The pack's busbar doesn't sit over our positive post, so a terminal piece has to bridge the offset. Datum: the post's axis and top face; y points outboard.

The aluminium post is 16 mm across, flush with a 22 mm square ring round it, and has a centring pip 4.85 mm across and 1.5 mm high. The busbar lies flat at z = 10 and is held by two M6 bolts at x = ±9, y = -12, tightened to 6 Nm. A plastic shelf, 35 x 15 mm, centred at y = -12 and level with the post's top, can bear the piece from below; the bolts must not break through to it.

Expect 140 A daily, 280 A at most, and 1,000 N up or down on either bolt. The joint to the post must conduct for ten years without attention. Volume is 2,000,000 a year.

A bolted joint to the post could loosen, so this one is laser welded. I choose 6101-T6, which conducts well and still holds a thread, and forge it: two heights in one piece, little waste, 3 degrees of draft and a flat underside.

The block is 36 x 16 x 10 mm under the busbar. A foot 22 mm wide and 4.5 mm high runs from it over the post. A 12 mm well leaves only 2.5 mm for the laser to go through. The current crosses that floor at the well's edge, mostly on the half that faces the block: π x 6 x 2.5 = 47 mm2, or 3 A/mm2 at 140 A. A 5 mm hole centres the piece on the pip.

The M6 threads are 5.7 mm deep, their cores 7.2 mm, so 2.8 mm stays closed below. At 6 Nm they see about 62 MPa in shear, which this alloy bears. The shelf takes a push; a pull 15 mm off the post's axis goes to the weld and must be tested.

The model, in CadQuery:

```python
"""Terminal block. Positive terminal: two M6 for the busbar, and the laser's well over the post."""

import cadquery as cq

PIP_HOLE = 5
BLOCK_L, BLOCK_W, BLOCK_H, BLOCK_AT, BLOCK_R = 36, 16, 10, -12, 1.5
FOOT_W, FOOT_H, WELL_D, WELD_T = 22, 4.5, 12, 2.5  # the block's foot over the post
FORGE_DRAFT, FORGE_R = 3, 2
BOLT_D, BOLT_CORE, BOLT_PITCH, THREAD_DEPTH, CORE_DEPTH = 6, 5, 18, 5.7, 7.2  # blind M6; 6 Nm at most
BOLTS = [(side * BOLT_PITCH / 2, BLOCK_AT) for side in (-1, 1)]


def forged_block():
    """The block and its foot before they are drilled."""
    outline = cq.Sketch().rect(BLOCK_L, BLOCK_W).vertices().fillet(BLOCK_R).reset()
    block = (
        cq.Workplane("XY", origin=(0, BLOCK_AT, 0))
        .placeSketch(outline)
        .extrude(BLOCK_H, taper=FORGE_DRAFT)
    )
    foot = (
        cq.Workplane("XY")
        .moveTo(-FOOT_W / 2, BLOCK_AT)
        .lineTo(FOOT_W / 2, BLOCK_AT)
        .lineTo(FOOT_W / 2, 0)
        .threePointArc((0, FOOT_W / 2), (-FOOT_W / 2, 0))
        .close()
        .extrude(FOOT_H, taper=FORGE_DRAFT)
    )
    return (
        block.union(foot)
        .edges("|X")
        .edges(cq.selectors.BoxSelector((-1, BLOCK_AT, FOOT_H - 1), (1, 0, FOOT_H + 1)))
        .fillet(FORGE_R)
    )


result = (
    forged_block()
    .copyWorkplane(cq.Workplane("XY", origin=(0, 0, BLOCK_H)))
    .pushPoints([(0, 0)])
    .cboreHole(PIP_HOLE, WELL_D, BLOCK_H - WELD_T)
    .pushPoints(BOLTS)
    .cboreHole(BOLT_CORE, BOLT_D, THREAD_DEPTH, CORE_DEPTH)
)
```
